- Covers the joint where a spraying drone's stalk enters the nut that holds it, so that spray and washing water stay out of the gap.
- Stalk: painted aluminium tube, 22 mm outside, straight for 65 mm below the nut.
- Nut: flat end face, 33 mm outside with a 22.3 mm bore. The boot butts against this face.
- It must stay up by its own grip, hanging under a running rotor.
- A fitter pushes it along the stalk by hand, often with gloves, and must be able to slide it down again to reach the joint.
- Herbicide, fertiliser, sun and daily hosing.
- 60,000 a year.

The gap to cover is only 0.15 mm a side, so a thick rubber sleeve that grips the stalk and butts on the nut is enough. EPDM stands sun, water and most farm chemicals.

The bore is 21.5 mm, so on the 22 mm stalk the rubber is stretched by about 2.3%. That holds it up without glue or a clip, and still lets it slide by hand. In EPDM of 60 Shore A, with a modulus of about 3.6 MPa, the stretch presses on the stalk with about 0.025 MPa over 3,300 mm², or 83 N. At a dry friction of 0.8 it takes about 66 N to move the boot, and under 20 N with soapy water on the stalk; a squeezing hand adds to that. Either is far more than the weight of the boot, which is about 23 g. A bore of 20.6 mm would be too tight to slide by hand: it presses with about 0.08 MPa, and takes about 210 N to move dry. The outside is 33 mm, the same as the nut; the stretch adds about 0.3 mm to it, so the step at the joint is about 0.2 mm.

At 48 mm long it leaves 17 mm of straight stalk free below it. Five ridges, 2 mm high, give gloved fingers a hold. The wall is 5.75 mm at the ridges and 3.75 mm between them.

It is moulded in a split tool round a mandrel, which forms the ridges and the bore in one shot.

The part in FreeCAD (millimetres):

```python
"""Stalk boot."""

import FreeCAD as App
import Part
from FreeCAD import Vector

BOOT_D = 33
BOOT_BORE = 21.5  # grips the 22 mm stalk, and still slides by hand
BOOT_L = 48

ribs = [(BOOT_D / 2 - 2 * (k % 4 > 1), BOOT_L * k / 17) for k in range(18)]
profile = [(BOOT_BORE / 2, 0), *ribs, (BOOT_BORE / 2, BOOT_L)]
points = [Vector(r, 0, z) for r, z in profile]
face = Part.Face(Part.makePolygon(points + points[:1]))

result = face.revolve(Vector(0, 0, 0), Vector(0, 0, 1), 360)
Part.show(result)
```
